This visible top cover of a quadcopter seats four motors and the flight board; 200,000 a year. Heights are from the ground, positions from the centre: the lower shell meets it at 19 mm, dipping to 15.2 mm at the nose (toward -y), with 1.4 x 4 mm screws from below through 0.9 mm of that shell, heads at 16.5 mm, 11.5 mm outboard of each motor, and at 15.9 mm at (±13, -0.8); the 8.5 mm motors at (±33, ±33), wired to the board, end at 26 mm and push up with 0.3 N, under a turning 3.4 mm hub stem; the 0.6 mm board lies at 20.7 mm on 1.2 x 3 mm screws at (-6, -8.3) and (7.2, 10.4). A 3 mm lamp sits 7.8 mm outboard of each motor, its 3.8 mm flange bearing up at 20.3 mm. The lower shell also has a 1.2 mm peg in each arm, 20.5 mm inboard of the motor and 0.8 mm to the tail side of the arm's middle, which rises to 20.2 mm, and a tail plate with its top at 19.3 mm, to be backed from above at (0, 27). The board's two 1.3 mm power wires leave toward the tail at x = ±1.4 and must be gripped there. The guard needs round spigots, 10.3 mm across at 27.1 mm and 10.4 mm at 24.1 mm, a seat at 22.7 mm and two hook recesses below 24.1 mm; a hand may press on top with 20 N.

Motor seats, screw bosses and a visible skin in one light piece call for injection-moulded ABS, which takes thread-forming screws and paint. The wall is 1.1 mm.

Each motor slides up into an 8.47 mm bore, tight by 0.03 mm, so it stays in when the shell is turned over onto the lower one. A 1.1 mm cap takes the rotor's lift directly. Its 4.6 mm hole leaves 0.6 mm round the hub stem. The outside of the same sleeve is the guard's spigot, and its hook recesses open downward, so the mould needs no slides for them.

At all six screws, 2.5 mm spigots reach down into the lower shell and align it. The screws bite 3.1 mm into 1.05 mm pilot holes, and at least 0.9 mm of skin stays above each hole. The board screws get 2.4 mm, two diameters. Three slit ribs in each hollow arm hold the motor wires above the seam.

CAD program (FreeCAD, mm):

```python
"""Upper shell."""

import math
import FreeCAD as App
import Part
from FreeCAD import Vector

HALF_BASE = 33  # rotor axes from the middle, along x and y
ARM = HALF_BASE * math.sqrt(2)
SEAM = 19  # the shells meet here
WALL = 1.1
CORNERS = [(1, -1), (-1, -1), (-1, 1), (1, 1)]  # front left, front right, rear right, rear left
PODS = [App.Placement(Vector(), App.Rotation(Vector(0, 0, 1), math.degrees(math.atan2(sy, sx)) - 90))
        * App.Placement(Vector(0, ARM, 0), App.Rotation()) for sx, sy in CORNERS]  # on a motor's axis, y outward
SIDES = (1, -1)
CANOPY = [
    (-28.4, 0.4, 15.2, 15.7, 0.2, 15.6, 0),
    (-27.2, 1.7, 15.2, 16.8, 1.0, 16.2, 0.1),
    (-26.2, 4.2, 15.2, 17.7, 2.7, 16.5, 0.3),
    (-24.3, 7.1, 15.4, 19.1, 4.6, 17.4, 0.4),
    (-22, 9.4, 16.3, 20.6, 5.8, 19.0, 0.4),
    (-19, 11.2, 18.3, 22.2, 6.6, 20.9, 0.3),
    (-15, 13.3, 19, 23.8, 7.0, 22.9, 0.2),
    (-10, 15.1, 19, 25.3, 7.4, 24.7, 0.1),
    (-4, 15.7, 19, 26.4, 7.6, 25.9, 0),
    (2, 15.5, 19, 27.0, 7.6, 26.5, 0),
    (8, 14.9, 19, 27.2, 7.4, 26.7, 0),
    (13, 13.3, 19, 27.2, 7.1, 26.7, 0),
    (17.5, 11.1, 19, 26.9, 6.7, 26.4, 0),
    (21, 9.5, 19.5, 26.4, 6.1, 25.9, 0),
    (25, 7.6, 20.5, 25.5, 5.1, 25.0, 0),
    (29.3, 5.1, 21, 24.4, 3.6, 24.0, 0),
    (31.8, 2.9, 21, 23.5, 2.1, 23.2, 0),
    (33, 0.7, 21, 22.4, 0.5, 22.2, 0),
]
ARM_ROWS = [
    (-34.7, 4.0, 3.0, 3.4, 1),
    (-29.6, 3.5, 2.9, 3.2, 1),
    (-24.5, 3.0, 2.6, 2.8, 1),
    (-18.3, 2.85, 2.5, 2.6, 1),
    (-13, 2.9, 2.5, 2.6, 0.7),
    (-10, 3.4, 2.5, 2.6, 0),
    (-7, 4.7, 2.6, 2.7, 0),
    (-4, 6.3, 2.8, 2.7, 0),
    (-1, 7.0, 2.9, 2.7, 0),
    (2, 6.9, 2.9, 2.7, 0),
    (5, 5.9, 2.8, 2.7, 0),
    (8, 4.3, 2.6, 2.7, 0),
    (10.5, 2.7, 2.4, 2.6, 0),
    (12, 1.8, 2.2, 2.55, 0),
]
UPPER_SKIRT = 13
ROOT_BLEND = 2.5
NOSE_SEAM = [(-19.2, SEAM), (-21.8, 16.8), (-25, 15.2)]  # y, z: the seam dips to the beak
TAIL_RIM = [(19.2, SEAM), (21.5, 20.5), (26, 21.1)]  # and the canopy's rim lifts off the tail plate
SEAM_STEP_X = 12.3  # outside this the seam is level
EYE = [(7.2, -17.2), (8.5, -16.0), (9.8, -16.2), (9.5, -13.8), (8.4, -12.9), (7.4, -13.6)]
TAIL_TOP = SEAM + 0.3
TAIL_POST_Y = 27
TAIL_POST_D = 1.6
SLEEVE_D, SLEEVE_TOP, SHOULDER_D, SHOULDER_Z, SHAFT_HOLE_D = 10.3, 27.1, 11.9, 22.7, 4.6
SLEEVE_TAPER, SLEEVE_FLARE = 0.05, 0.1  # on the radius: down to the hooks' notches, and from there to the shoulder
SLOT = [(1.7, 3.0), (3.1, 2.0), (5.4, 3.4), (3.1, 5.6)]  # two at each sleeve's foot cool the motor
SLOT_TOP, HOOK_Z, HOOK_NOTCH_W = 23.2, 24.1, 2.4  # across the arm, two notches up to HOOK_Z take the guard's hooks
LAMP_AT = 7.8
LAMP_D = 3
LAMP_FLANGE_D = 3.8
LAMP_SEAT = 20.3
TIP_AT = 11.5
TIP_D = 4.2
TIP_TOP = 21.9
PEG_AT, PEG_OFFSET, PEG_D, PEG_BOSS_D = -20.5, 0.8, 1.2, 2.5
CLIPS_AT = (-8.5, -15.5, -25.5)
CLIP_T = 0.7
CLIP_SLIT = 1
COMB_Y, COMB_T, COMB_Z, COMB_SLOT = 18.2, 1.0, 21, 1.05  # the rib whose two slots grip the power lead
SCREW_L = 4
PILOT_D = 1.05
SMALL_PILOT_D = 0.95
BOARD_SCREW_L = 3
TIP_ROOM, BOARD_TIP_ROOM = 0.5, 0.3  # between a screw's point and the floor of its hole
TIP_SEAT, FLANK_SEAT = 16.5, 15.9  # the heads bear here, low enough to leave 0.9 of skin over each pilot hole
SEAT_T = 0.9
SPIGOT_D = 2.5
FLANK_SCREWS = [(side * 13, -0.8) for side in SIDES]
BOSS_D = 2.9
MOTOR_D = 8.5
MOTOR_LENGTH = 20
MOTOR_Z = 6
SLEEVE_GRIP = 0.03
LAMP_GRIP = 0.06
BOARD_T = 0.6
FLIGHT_Z = 20.7
FLIGHT_SCREWS = [(-6, -8.3), (7.2, 10.4)]  # the front one stands in, where the canopy is high enough over its hole
FLIGHT_RESTS = [(-x, y) for x, y in FLIGHT_SCREWS]
POWER_PADS = [(-1.4, 15.6), (1.4, 15.6)]


def spaced(rows, count):
    """Rows at even steps along the outline, on curves through the given ones that never overshoot."""
    steps = [math.hypot(b[0] - a[0], max(abs(v - u) for u, v in zip(a[1:], b[1:]))) for a, b in zip(rows, rows[1:])]
    rates = [[(v - u) / h for u, v in zip(a, b)] for a, b, h in zip(rows, rows[1:], steps)]
    slopes = [rates[0], *([2 * p * q / (p + q) if p * q > 0 else 0 for p, q in zip(a, b)] for a, b in zip(rates, rates[1:])), rates[-1]]
    out = []
    for i in range(count):
        s, k = i * sum(steps) / (count - 1), 0
        while k < len(steps) - 1 and s > steps[k]:
            s, k = s - steps[k], k + 1
        t, h = s / steps[k], steps[k]
        out.append([(1 + 2 * t) * (1 - t) ** 2 * a + t * (1 - t) ** 2 * h * p + t * t * (3 - 2 * t) * b + t * t * (t - 1) * h * q
                    for a, b, p, q in zip(rows[k], rows[k + 1], slopes[k], slopes[k + 1])])
    return out


def section(row):
    """A closed wire: a cubic spline on the control points in row, and a line back to its start."""
    last = len(row) - 1
    curve = Part.BSplineCurve()
    curve.buildFromPolesMultsKnots(row, [4] + [1] * (last - 3) + [4], [float(k) for k in range(last - 1)], False, 3)
    return Part.Wire([curve.toShape(), Part.makeLine(row[-1], row[0])])


def hull(rows, profile, count, wall=0.0, keep=slice(None)):
    """A smooth body lofted along y. profile gives the control points of half a section, from the crown out to the skirt.
    With wall it is the room inside, lofted through the sections named by keep."""
    net = [[Vector(x, y, z) for x, z in profile(*sizes)] for y, *sizes in spaced(rows, count)]
    net = [[Vector(-p.x, p.y, p.z) for p in row[:0:-1]] + row for row in net]
    last = len(net[0]) - 1
    up = math.copysign(1, net[0][last // 2].z - net[0][0].z)

    def inward(i, j):
        along = net[min(i + 1, count - 1)][j] - net[max(i - 1, 0)][j]
        across = Vector()
        for k in (j - 1, j):
            if 0 <= k < last:
                across = across + (net[i][k + 1] - net[i][k]).normalize()
        way = along.cross(across).normalize() * (up * wall)
        return net[i][j] + (way if 0 < j < last else Vector(way.x, way.y, 0))

    if wall:
        net = [[inward(i, j) for j in range(last + 1)] for i in range(count)][keep]
        for end in (0, -1):
            middle = sum(q.y for q in net[end]) / (last + 1)
            net[end] = [Vector(p.x, middle, p.z) for p in net[end]]
    return Part.makeLoft([section(row) for row in net], True, False, False, 8)


def canopy_profile(half, rim, crown, sx, sz, ridge):
    dx, dz = half - sx, sz - rim
    hollow = min(max((dx - 3) / 5, 0), 1)  # where the flank is wide it sweeps out to the arms
    return [(0, crown), (0.12 * sx, crown - 0.6 * ridge), (0.5 * sx, crown - ridge - 0.2 * (crown - ridge - sz)), (0.85 * sx, sz + 0.2 * (crown - sz)),
            (sx + 0.08 * dx, sz - 0.03 * dz), (sx + (0.55 - 0.2 * hollow) * dx, sz - (0.35 + 0.08 * hollow) * dz), (sx + (0.88 - 0.08 * hollow) * dx, rim + 0.33 * dz),
            (half - 0.01 * dx, rim + 0.15 * dz), (half + 0.03, rim - 0.5), (half + 0.2, UPPER_SKIRT)]


def arm_top(half, rise, *_):
    """Round-shouldered."""
    return [(0, SEAM + 1.02 * rise), (0.35 * half, SEAM + rise), (0.72 * half, SEAM + 0.91 * rise),
            (half - 0.17, SEAM + 0.58 * rise), (half - 0.02, SEAM + 0.12 * rise), (half + 0.06, SEAM - 0.6 * rise), (half + 0.2, UPPER_SKIRT)]


def post(d, tip, root, draft=1.0):
    """A round boss or core pin along z: d across at the height tip, wider by its draft toward root."""
    grown = d / 2 + abs(root - tip) * math.tan(math.radians(draft))
    if tip < root:
        return Part.makeCone(d / 2, grown, root - tip, Vector(0, 0, tip))
    return Part.makeCone(grown, d / 2, tip - root, Vector(0, 0, root))


def turned(outline):
    """An outline of x, z points revolved about z."""
    points = [Vector(x, 0, z) for x, z in outline]
    return Part.Face(Part.makePolygon(points + points[:1])).revolve(Vector(), Vector(0, 0, 1), 360)


def outline_wire(outline, z, grow, corner):
    """A counterclockwise outline at height z, grown all round; rounded corners keep their centres."""
    points = [Vector(x, y, z) for x, y in outline]
    ways = [(b - a).normalize() for a, b in zip(points, points[1:] + points[:1])]
    tips, arcs = [], []
    for point, u, v in zip(points, ways[-1:] + ways[:-1], ways):
        turn = u.cross(v).z
        tip = point + (u - v) * (grow / turn)
        tips.append(tip)
        if corner:
            radius = corner + math.copysign(grow, turn)
            half = u.getAngle(v) / 2
            reach = radius * math.tan(half)
            middle = tip + (v - u).normalize() * (radius * (1 / math.cos(half) - 1))
            arcs.append((tip - u * reach, middle, tip + v * reach))
    if not corner:
        return Part.makePolygon(tips + tips[:1])
    edges = []
    for a, b in zip(arcs, arcs[1:] + arcs[:1]):
        edges += [Part.Arc(*a).toShape(), Part.makeLine(a[2], b[0])]
    return Part.Wire(edges)


def prism(outline, tip, root, draft=1.0, corner=0.0):
    """An outline at the height tip, drawn to root and wider there by its draft."""
    grow = abs(root - tip) * math.tan(math.radians(draft))
    return Part.makeLoft([outline_wire(outline, tip, 0, corner), outline_wire(outline, root, grow, corner)], True, True)


def rectangle(x0, x1, y0, y1):
    return [(x0, y0), (x1, y0), (x1, y1), (x0, y1)]


def flipped(outline, side):
    return [(side * x, y) for x, y in outline][::side]


def on_pods(x, y):
    """The same place on each pod, in plan; x counts toward the tail on all four."""
    places = [pod.multVec(Vector(-sx * x, y, 0)) for pod, (sx, _) in zip(PODS, CORNERS)]
    return [(p.x, p.y) for p in places]


def at_pods(shape):
    """A copy in each pod's frame."""
    return [shape.transformed(pod.toMatrix()) for pod in PODS]


def at_places(shape, places):
    """A copy moved to each place."""
    return [shape.translated(Vector(*place)) for place in places]


def root_edges(part):
    """Where the four arms run into the fuselage."""
    return [e for e in part.Edges if e.BoundBox.ZLength > 2.5 and 9 < abs(e.CenterOfMass.x) < 17 and abs(e.CenterOfMass.y) < 17]


def seam_step(line, far):
    """The piece between the level seam and a line that leaves it, out to y = far."""
    points = [Vector(-SEAM_STEP_X, y, z) for y, z in line]
    curve = Part.BSplineCurve()
    curve.interpolate(Points=points, InitialTangent=points[1] - points[0], FinalTangent=Vector(0, far, 0))
    back = Part.makePolygon([points[-1], Vector(-SEAM_STEP_X, far, line[-1][1]), Vector(-SEAM_STEP_X, far, SEAM), points[0]])
    return Part.Face(Part.Wire([curve.toShape()] + back.Edges)).extrude(Vector(2 * SEAM_STEP_X, 0, 0))


def below_seam():
    """All that lies under the seam between the shells."""
    block = Part.makeBox(160, 160, 60, Vector(-80, -80, SEAM - 60))
    return block.cut(seam_step(NOSE_SEAM, -36)).fuse(seam_step(TAIL_RIM, 36)).removeSplitter()


def upper_skin():
    """Canopy, arm tops and motor sleeves as one solid, with the recesses that open upward."""
    arm = hull(ARM_ROWS, arm_top, 26)
    bevel = 0.3
    sleeve = turned([(0, SEAM + 0.5), (SHOULDER_D / 2 + 0.1, SEAM + 0.5), (SHOULDER_D / 2, SHOULDER_Z), (SLEEVE_D / 2 + SLEEVE_TAPER + SLEEVE_FLARE, SHOULDER_Z),
                     (SLEEVE_D / 2 + SLEEVE_TAPER, HOOK_Z), (SLEEVE_D / 2 + bevel * SLEEVE_TAPER / (SLEEVE_TOP - HOOK_Z), SLEEVE_TOP - bevel),
                     (SLEEVE_D / 2 - bevel, SLEEVE_TOP), (0, SLEEVE_TOP)])
    tip = post(TIP_D - 0.1, TIP_TOP, SEAM - 2).translated(Vector(0, TIP_AT, 0))
    tip = tip.makeFillet(1, [e for e in tip.Edges if abs(e.CenterOfMass.z - TIP_TOP) < 0.01])

    skin = hull(CANOPY, canopy_profile, 36).fuse(at_pods(arm))
    skin = skin.cut(Part.makeBox(160, 160, 20, Vector(-80, -80, UPPER_SKIRT + 1.5 - 20)))
    skin = skin.makeFillet(ROOT_BLEND, root_edges(skin))
    skin = skin.fuse(at_pods(sleeve) + at_pods(tip))
    recesses = at_places(post(SHAFT_HOLE_D, SLEEVE_TOP - 1.5, SLEEVE_TOP + 1, 2), on_pods(0, 0))
    recesses += at_places(post(LAMP_D - LAMP_GRIP, LAMP_SEAT - 0.2, SHOULDER_Z + 1, 1), on_pods(0, LAMP_AT))
    recesses += [prism(flipped(EYE, side), SEAM + 0.6, 26, 2, 0.3) for side in SIDES]
    return skin.cut(recesses)


def upper_room():
    """The hollow under the upper shell, round its bosses."""
    arm = hull(ARM_ROWS, arm_top, 26, WALL, slice(0, -2))
    motor_top, bore = MOTOR_Z + MOTOR_LENGTH, (MOTOR_D - SLEEVE_GRIP) / 2
    # the motor's bore with its lead-in, and the slots and notches at its foot
    seat = turned([(0, SEAM - 1), (bore + 0.4, SEAM - 1), (bore + 0.35, SEAM + 2), (bore + 0.055, SEAM + 2.5), (bore, motor_top), (0, motor_top)])
    notch = rectangle(3.5, SLEEVE_D / 2 + SLEEVE_TAPER + SLEEVE_FLARE + 0.02, -HOOK_NOTCH_W / 2, HOOK_NOTCH_W / 2)
    seat = seat.fuse([prism(flipped(SLOT, side), SLOT_TOP, SEAM - 0.8, 1, 0.4) for side in SIDES]
                     + [prism(flipped(notch, side), HOOK_Z - 0.02, SEAM - 0.8) for side in SIDES])

    slit = prism(rectangle(-CLIP_SLIT / 2, CLIP_SLIT / 2, CLIPS_AT[-1] - 1, CLIPS_AT[0] + 1), SEAM + 1.2, SEAM - 1.5, 2)
    clips = [prism(rectangle(-5, 5, y - CLIP_T / 2, y + CLIP_T / 2), SEAM - 1, SHOULDER_Z, 0.6).cut(slit) for y in CLIPS_AT]

    comb = prism(rectangle(-11, 11, COMB_Y, COMB_Y + COMB_T), COMB_Z, 28, 0.6)
    comb = comb.cut([prism(rectangle(x - COMB_SLOT / 2, x + COMB_SLOT / 2, COMB_Y - 1, COMB_Y + 2), COMB_Z + 2, COMB_Z - 1, 3) for x, _ in POWER_PADS])

    room = hull(CANOPY, canopy_profile, 36, WALL, slice(3, -1)).fuse(at_pods(arm.cut(clips)))
    bosses = at_places(post(LAMP_FLANGE_D + 1, LAMP_SEAT, SHOULDER_Z), on_pods(0, LAMP_AT))  # lamp seats
    bosses += at_places(post(PEG_BOSS_D, SEAM - 1, SHOULDER_Z), on_pods(PEG_OFFSET, PEG_AT))  # sockets of the arm pegs
    bosses += at_places(post(BOSS_D + 0.6, SEAM - 1, 25), FLANK_SCREWS)
    bosses += at_places(post(BOSS_D, FLIGHT_Z + BOARD_T, 28), FLIGHT_SCREWS)
    bosses += at_places(post(1.4, FLIGHT_Z + BOARD_T, 28), FLIGHT_RESTS)
    room = room.cut(bosses + [comb])
    return room.fuse(at_pods(seat) + at_places(post(LAMP_FLANGE_D + 0.2, LAMP_SEAT, SEAM - 0.6), on_pods(0, LAMP_AT)))


def shell_screws():
    """Where the heads of the six screws bear."""
    return [(*at, TIP_SEAT) for at in on_pods(0, TIP_AT)] + [(*at, FLANK_SEAT) for at in FLANK_SCREWS]


def upper_fixings():
    """The spigots that pilot the lower shell at its six screws, the post over the tail plate, and all blind holes."""
    spigots = [post(SPIGOT_D, z + SEAT_T, SEAM + 0.2).translated(Vector(x, y, 0)) for x, y, z in shell_screws()]
    spigots.append(post(TAIL_POST_D, TAIL_TOP + 0.1, 24.4).translated(Vector(0, TAIL_POST_Y, 0)))
    holes = at_places(post(PILOT_D, SCREW_L + TIP_ROOM, 0), shell_screws())
    holes += at_places(post(SMALL_PILOT_D, FLIGHT_Z + BOARD_SCREW_L + BOARD_TIP_ROOM, FLIGHT_Z), FLIGHT_SCREWS)
    holes += at_places(post(PEG_D + 0.05, SEAM + 1.4, SEAM - 1), on_pods(PEG_OFFSET, PEG_AT))
    return spigots, holes


spigots, holes = upper_fixings()
shell = upper_skin().cut(below_seam()).cut(upper_room())
shell = shell.fuse(spigots).removeSplitter()

result = shell.cut(holes)
Part.show(result)
```
